- Top member across one end of a welded portal that carries two hanging robots.
- Datum: the axis of the first corner post. The second stands at 2,400 mm. Both are 90 x 90 x 3 mm stainless tube with 7 mm corners, set with a diagonal along the rail, and end at it from below.
- Two more posts of that tube support it from below at 425 and 1,975 mm. Their ends can be shaped to suit.
- Two roof beams meet its side at 580 and 1,820 mm, and two lighter rails at 50 and 2,350 mm.
- Load: 1,100 N down at each roof beam, shaking included. Sag at most 0.5 mm between the inner posts.
- Hosed down every night at 60 °C: no standing water and no open tube ends.
- 24 a year.

The rail must close both corners and shed water. I use the corner posts' own section, 90 x 90 x 3 mm tube in 304, also turned on edge. Then one 45° saw cut at each end meets the post's matching cut all round, and the weld shuts both tubes without a cap. The sloping upper faces let water run off.

The cuts pass through the post axes, 2,400 mm apart. The rail is therefore about 2,521 mm long over its top edge and 2,279 mm along the bottom.

Strength isn't the limit. Each roof beam lands 155 mm from a post, so the moment is 1,100 × 155 = 170 N m and the stress about 8 MPa. Mid-span sag is about 0.2 mm. Everything else is welded on where it lands, so the rail needs no holes, only a saw.

The part in CadQuery (millimetres):

```python
"""End rail. It runs along x from the first corner post's axis at x = 0; +y is up, and y = 0 is the tube's axis."""

import cadquery as cq

POST = 90
TUBE_WALL = 3
TUBE_R = 7
OUTER_Y = 1200


def rounded_bar(w, h, x0, x1, r):
    return (
        cq.Workplane("YZ", origin=(x0, 0, 0))
        .rect(w, h)
        .extrude(x1 - x0)
        .edges("|X")
        .fillet(r)
    )


def square_tube(w, h, x0, x1, r=TUBE_R, turn=0, wall=TUBE_WALL):
    outer = rounded_bar(w, h, x0, x1, r)
    bore = rounded_bar(w - 2 * wall, h - 2 * wall, x0, x1, r - wall)
    return outer.cut(bore).rotate((0, 0, 0), (1, 0, 0), turn)


# Side view of the rail between its two 45 degree mitres
mitred = (
    cq.Workplane("XY")
    .polyline([
        (-POST, POST),
        (POST, -POST),
        (2 * OUTER_Y - POST, -POST),
        (2 * OUTER_Y + POST, POST),
    ])
    .close()
    .extrude(POST, both=True)
)

rail = square_tube(POST, POST, -POST, 2 * OUTER_Y + POST, turn=45).intersect(mitred)

result = rail
```
